We need the quarter of a drone's rotor ring that spans from one leg to the next and carries two motors. Datum: the aircraft's vertical axis at the ring's mid-height, x toward one leg, y toward the next.

- Ends: each slides into a straight socket with a 25.9 mm square bore. One socket runs parallel to y at x = 804.45, from y = -98 to 98, with a vertical M5 bolt at y = 88. The other is its mirror about the 45° line. The next quarter enters each socket from the far side.
- Motors: at radius 812.8, at 22.5° and 67.5°. Each mount has a flat foot and four vertical M4 bolts, 3.3° to either side, at radii 804.8 and 820.8.
- One vertical M5 bolt at 45°, radius 812.8, holds a sensor on one of an aircraft's four quarters.
- Each motor lifts up to 100 N.

It flies in rain and must not hold water. We build 96 a year.

The sockets want straight ends and the motors want a circle, so one tube has to do both. I choose 25.4 mm square tube: it leaves 0.5 mm of play in the bore and gives the motor feet a flat seat.

Each end runs straight to 100 mm, just past the socket's mouth, then eases through a 210 mm radius into the ring's 812.8 mm. The ends stop 8 mm short of the socket's middle, so neighbours never touch.

A motor pulls 220 mm from the socket's mouth. That is 22 N m, or 19 MPa with a 1.6 mm wall, which 6063-T6 carries easily. The tube is bent soft, aged, then drilled in a jig so that bending cannot shift the holes. Powder coat stops short of the ends to keep the sliding fit.

The three M5 holes are 5.3 mm below and 8.3 mm above, so crush sleeves drop in from the top. Where no sensor is fitted, the middle one drains the tube. On the quarter with the sensor, the sleeve, bolt and nut close that hole, and the tube would hold water. So every quarter has a 5 mm drain as well, through the lower wall only, on the tube's centre line and 20 mm along from the middle hole, clear of the nut.

CAD program (build123d, mm):

```python
"""Ring arc."""

from math import asin, cos, degrees, radians, sin
from build123d import *

RING_D = 1651
TUBE = 25.4  # 1 inch square tube
TUBE_CORNER = 1
RING_WALL = 1.6
RING_R = (RING_D - TUBE) / 2
ARC_GAP = 8  # from the middle of a socket to an arc's end
ARC_STRAIGHT = 100  # arcs end straight, so that the two half rings slide together
ARC_EASE_R = 210  # leads from the straight end into the ring's radius
ARC_EASE = degrees(asin(ARC_STRAIGHT / (RING_R - ARC_EASE_R)))
ARC_DRAIN = (5, 20)  # diameter, and distance along the ring from the middle hole, which the sensor's bolt closes
HOLE = {3: 3.4, 4: 4.3, 5: 5.3}  # clearance holes
SLEEVE_D = {4: 6, 5: 8}  # sleeves for M4 and M5
SLEEVE_PLAY = 0.3
SOCKET_BOLT = 88  # from the middle
SOCKET_R = ARC_EASE_R + (RING_R - ARC_EASE_R) * cos(radians(ARC_EASE))
MOTOR_ANGLES = tuple(22.5 + 45 * k for k in range(8))
PEDESTAL_BOLTS = (3.3, 8)  # degrees along the ring, and offset: each washer lies over a side wall, which takes its load
UP = (Align.CENTER, Align.CENTER, Align.MIN)
SIDES = (1, -1)


def polar(r, angle):
    return r * cos(radians(angle)), r * sin(radians(angle))


def corners(pitch, centre=(0, 0)):
    return [(centre[0] + x * pitch[0] / 2, centre[1] + y * pitch[1] / 2) for x in SIDES for y in SIDES]


def tube_section(size, wall, corner):
    with BuildSketch() as section:
        RectangleRounded(size, size, corner)
        if corner > wall:
            RectangleRounded(size - 2 * wall, size - 2 * wall, corner - wall, mode=Mode.SUBTRACT)
        else:
            Rectangle(size - 2 * wall, size - 2 * wall, mode=Mode.SUBTRACT)
    return section.sketch


ARC_M5_HOLES = ((SOCKET_R, SOCKET_BOLT), polar(RING_R, 45), (SOCKET_BOLT, SOCKET_R))  # the middle one holds the sensor on one quarter, and drains the other three


def pedestal_bolts(motor):
    return [polar(RING_R + offset, motor + step) for step, offset in corners([2 * v for v in PEDESTAL_BOLTS])]


ARC_PEDESTAL_HOLES = [hole for motor in MOTOR_ANGLES[:2] for hole in pedestal_bolts(motor)]

with BuildPart() as arc:
    with BuildLine() as path:
        run = Line((SOCKET_R, ARC_GAP), (SOCKET_R, ARC_STRAIGHT))
        for radius, angle in ((ARC_EASE_R, ARC_EASE), (RING_R, 90 - 2 * ARC_EASE), (ARC_EASE_R, ARC_EASE)):
            run = JernArc(run @ 1, run % 1, radius, angle)
        Line(run @ 1, (ARC_GAP, SOCKET_R))
    sweep(Plane((SOCKET_R, ARC_GAP, 0), x_dir=(1, 0, 0), z_dir=(0, 1, 0)) * tube_section(TUBE, RING_WALL, TUBE_CORNER), path=path.wire())
    with Locations(*ARC_PEDESTAL_HOLES):
        Cylinder(HOLE[4] / 2, 2 * TUBE, mode=Mode.SUBTRACT)
    with Locations(*ARC_M5_HOLES):
        Cylinder(HOLE[5] / 2, 2 * TUBE, mode=Mode.SUBTRACT)
        Cylinder((SLEEVE_D[5] + SLEEVE_PLAY) / 2, TUBE, align=UP, mode=Mode.SUBTRACT)  # sleeves drop in from the top
    with Locations((*polar(RING_R, 45 - degrees(ARC_DRAIN[1] / RING_R)), -TUBE)):
        Cylinder(ARC_DRAIN[0] / 2, TUBE, align=UP, mode=Mode.SUBTRACT)  # through the lower wall only

result = arc.part
```
